This part joins the piston's fork to the crank that turns a clamp's arms. It turns on two hardened 10 mm pins, 26 mm apart, and both sit in slots 10.2 mm wide.

Measured from the roller pin in the fork, the slot's floor lies 9.5 mm behind, and with the clamp locked a release pin waits 8.8 mm ahead. At the other end, the crank's slot is 16 mm deep behind its pin.

The load is compression: 5.0 kN each time the clamp closes, and 15.8 kN when the panel pushes back hardest. The part swings 87° against the fork in every stroke. It is greased once at assembly and shut inside the head. Play at the pins shifts the locking point, so wear must stay low. Make 1,500 a year.

At 15.8 kN the pins need a bearing metal that can be renewed, so both eyes are bored to 12 mm for bronze bushes with a 10 mm bore. The body is 42CrMo4, hardened to 45 HRC.

Thickness is 10 mm, which leaves 0.2 mm of side play in the slots. The ends have an 8.5 mm radius. That gives 2.5 mm of steel round each bush, 1 mm to the fork's slot floor and 0.3 mm to the release pin. Between the eyes the section is 17 x 10 mm and carries 93 MPa, so a straight-sided outline is enough and I take nothing out of it.

The blank is laser-cut from plate. Both eyes are bored in one set-up so that the pins stay parallel, and the faces and eyes are ground after hardening. A 0.3 mm lead-in at each end of the bores starts the bushes straight.

CAD program (CadQuery, mm):

```python
"""Link."""

import cadquery as cq

LEAD_IN = 0.3
LINK = 26
PIN_BUSH_D = 12
LINK_R = 8.5
LINK_T = 10

# A bore right through, with a lead-in at both ends.
eye = (
    cq.Workplane("XZ")
    .polyline(
        [
            (0, 0),
            (PIN_BUSH_D / 2 + LEAD_IN, 0),
            (PIN_BUSH_D / 2, LEAD_IN),
            (PIN_BUSH_D / 2, LINK_T - LEAD_IN),
            (PIN_BUSH_D / 2 + LEAD_IN, LINK_T),
            (0, LINK_T),
        ]
    )
    .close()
    .revolve(360, (0, 0), (0, 1))
)

link = (
    cq.Workplane("XY")
    .center(LINK / 2, 0)
    .slot2D(LINK + 2 * LINK_R, 2 * LINK_R)
    .extrude(LINK_T)
    .cut(eye)
    .cut(eye.translate((LINK, 0, 0)))
)

result = link
```
